Design the hub of a driven wheel for a classroom robot; 6,000 a year. Measure from the wheel's mid-plane, outward positive.

The motor shaft is a 3 mm D (0 / -0.05), 2.5 mm over the flat. Its flat starts at -5.3 and the shaft ends at +2.8. The gearbox bearing's face is at -5.9 and must not be rubbed. The hub goes on and comes off by a straight push or pull, without loose parts.

A rubber tyre, 9 mm wide and 43 mm outside, has a 35.8 mm bore with a groove 0.6 mm deep and 2.4 mm wide round its middle. It should sit stretched by about 2 %.

Pupils plug things into the outer face: three 4.8 mm toy-brick pins and three 3 mm pegs, alternating on a 20 mm circle. Motor stall is 0.12 N m, reached when a child holds the wheel.

A push fit on a shaft with 0.05 mm of tolerance needs some spring. I mould the hub in ABS with a 3.05 mm D-bore, and slit the boss 1 mm wide opposite the flat so that it can open. Two small crush ribs on a 2.9 mm circle, in the inner half of the bore, take up the play and press the shaft against the flat.

A countersunk collar stops at the end of the shaft's flat and leaves 0.3 mm to the bearing.

At stall the flat carries 0.12 N m / 0.75 mm = 160 N on about 1.1 × 7.6 mm, a mean of 19 MPa. The edge sees about twice that, near ABS's yield, so repeated stalls must be tested.

The rim is 36.6 mm with a 0.6 mm bead for the tyre's groove. Sockets of 4.9 and 3.0 mm stand 1 mm proud of the rim, tied to boss and rim by thin ribs. Draft runs both ways from the bead, where the tyre hides parting line and gate.

The model, in build123d:

```python
"""Wheel hub. Parted at Z = 0, with draft both ways; +Z faces outward."""

from math import cos, radians, sin, tan
from build123d import *

UP = (Align.CENTER, Align.CENTER, Align.MIN)
SIDES = (-1, 1)
DRAFT = 1
EDGE = 0.3
TYRE_W = 9
RIM_D, RIM_BORE, BEAD_H, BEAD_W = 36.6, 31, 0.6, 2.4
SOCKET_CIRCLE, SOCKET_PROUD = 20, 1
SOCKETS = ((7.5, 4.9), (5.7, 3))  # outside and bore: for 4.8 toy-brick pins, and for 3 mm pegs
BOSS_D, SPOKE_W, TIE_W, SLIT_W = 6.6, 1.7, 1.3, 1
TIE, WINDOW_R, ARC_W, ARC_GAP = ((11, 1.9), (16.2, 3.2)), 0.4, 1.5, 32
TRACK = 69
MOTOR_Y = 28
SHAFT_D = 3
SHAFT_FLAT = 2.5
SHAFT_ROUND = 1.2
SHAFT_PLAY, SHAFT_GRIP, CRUSH_ANGLE, CRUSH_W = 0.05, 0.1, 100, 0.2  # the hub's bore, and its crush ribs


def polar(r, angle):
    return r * cos(radians(angle)), r * sin(radians(angle))


def rounded_outline(*corners):
    """A face through corners (x, y) or (x, y, radius)."""
    with BuildSketch() as outline:
        Polygon(*[c[:2] for c in corners], align=None)
        for x, y, radius in (c for c in corners if len(c) == 3):
            fillet(outline.vertices().sort_by_distance((x, y, 0))[0], radius)
    face = outline.face()
    return face if face.normal_at().Z > 0 else -face


def d_section(diameter, over_flat):
    with BuildSketch() as section:
        Circle(diameter / 2)
        with Locations((over_flat - diameter / 2, 0)):
            Rectangle(diameter, diameter, align=(Align.MIN, Align.CENTER), mode=Mode.SUBTRACT)
    return section.sketch


def revolved(*corners):
    """A solid of revolution about Z through corners (r, z) or (r, z, radius)."""
    with BuildPart() as solid:
        revolve(Plane.XZ * rounded_outline(*corners), Axis.Z)
    return solid.part


def rim_profile(shrink=0):
    """The tyre's seat from the outer face to the inner one, as (r, z)."""
    r, lean = RIM_D / 2 - shrink, (TYRE_W - BEAD_W) / 2 * tan(radians(DRAFT))
    upper = [(r, TYRE_W / 2), (r + lean, BEAD_W / 2), (r + BEAD_H - 0.05, BEAD_W / 4)]
    return [*upper, (r + BEAD_H, 0), *[(a, -b) for a, b in reversed(upper)]]


def hub_windows():
    """The openings between boss, spokes, sockets, ties and rim."""
    with BuildSketch() as windows:
        Circle(RIM_BORE / 2)
        Circle(BOSS_D / 2, mode=Mode.SUBTRACT)
        for (outside, _), start in zip(SOCKETS, (90, 150)):
            with PolarLocations(SOCKET_CIRCLE / 2, 3, start):
                Circle(outside / 2, mode=Mode.SUBTRACT)
        with PolarLocations(0, 6, 90):
            Rectangle(SOCKET_CIRCLE / 2, SPOKE_W, align=(Align.MIN, Align.CENTER), mode=Mode.SUBTRACT)
            for side in SIDES:
                inner, outer = (Vector(x, side * y) for x, y in TIE)
                SlotCenterPoint((inner + outer) / 2, outer, TIE_W, mode=Mode.SUBTRACT)
        fillet([v for v in windows.vertices() if abs(v.X) > 0.01 and abs(v.Y) > 0.01], WINDOW_R)
    return windows.faces()


def crush_ribs():
    """Two V ribs in the hub's bore, which squeeze the shaft and set it against the flat."""
    crest = (SHAFT_D - SHAFT_GRIP) / 2
    with BuildSketch() as ribs:
        with Locations(*[Location((0, 0), side * CRUSH_ANGLE) for side in SIDES]):
            Polygon((crest - CRUSH_W / 2, 0), (crest + CRUSH_W, -1.5 * CRUSH_W), (crest + CRUSH_W, 1.5 * CRUSH_W), align=None)
        Circle(crest, mode=Mode.SUBTRACT)
    return ribs.sketch


half, slope, bore_r = TYRE_W / 2, tan(radians(DRAFT)), RIM_BORE / 2
top, stop = half + SOCKET_PROUD, MOTOR_Y + SHAFT_ROUND - TRACK / 2
with BuildPart() as hub:
    add(revolved(*rim_profile(), (0, -half), (0, half)))
    with BuildSketch(Plane.XY.offset(half)):  # the web stands proud of the rim, and each pair of ties ends in an arc on it
        Circle(bore_r + ARC_W)
        with PolarLocations(0, 6):
            Polygon((0, 0), polar(RIM_D, -ARC_GAP / 2), polar(RIM_D, ARC_GAP / 2), align=None, mode=Mode.SUBTRACT)
        Circle(bore_r - 1)
    extrude(amount=SOCKET_PROUD, taper=3 * DRAFT)
    for window in hub_windows():
        for way in SIDES:
            extrude(window, top + 1, dir=(0, 0, way), taper=-DRAFT * 0.6, mode=Mode.SUBTRACT)
    for (_, inside), start in zip(SOCKETS, (90, 150)):
        with PolarLocations(SOCKET_CIRCLE / 2, 3, start):
            add(revolved((0, -top), (inside / 2 + top * slope, -top), (inside / 2, 0), (inside / 2 + top * slope, top), (0, top)), mode=Mode.SUBTRACT)
    with BuildSketch(Plane.XY.offset(-half)):  # a collar stops the hub at the end of the shaft's flat
        Circle(BOSS_D / 2 - 0.5)
    extrude(amount=-stop - half + EDGE, dir=(0, 0, -1), taper=3 * DRAFT)
    extrude(d_section(SHAFT_D + SHAFT_PLAY, SHAFT_FLAT + SHAFT_PLAY / 2), TYRE_W, both=True, mode=Mode.SUBTRACT)  # 3 mm D-shaft, 0 / -0.05
    extrude(crush_ribs(), EDGE - stop, dir=(0, 0, -1))
    with Locations((0, 0, stop - EDGE)):
        Cone(SHAFT_D / 2 + EDGE, SHAFT_D / 2 + EDGE - 1, 1, align=UP, mode=Mode.SUBTRACT)
    with BuildSketch(Plane.YZ):  # the slit lets the boss open like a C-spring on the shaft; the flat carries the torque
        w = SLIT_W / 2
        Polygon((w, 0), (w + 0.1, TYRE_W), (-w - 0.1, TYRE_W), (-w, 0), (-w - 0.1, -TYRE_W), (w + 0.1, -TYRE_W), align=None)
    extrude(amount=-BOSS_D / 2 - 0.5, mode=Mode.SUBTRACT)

result = hub.part
```
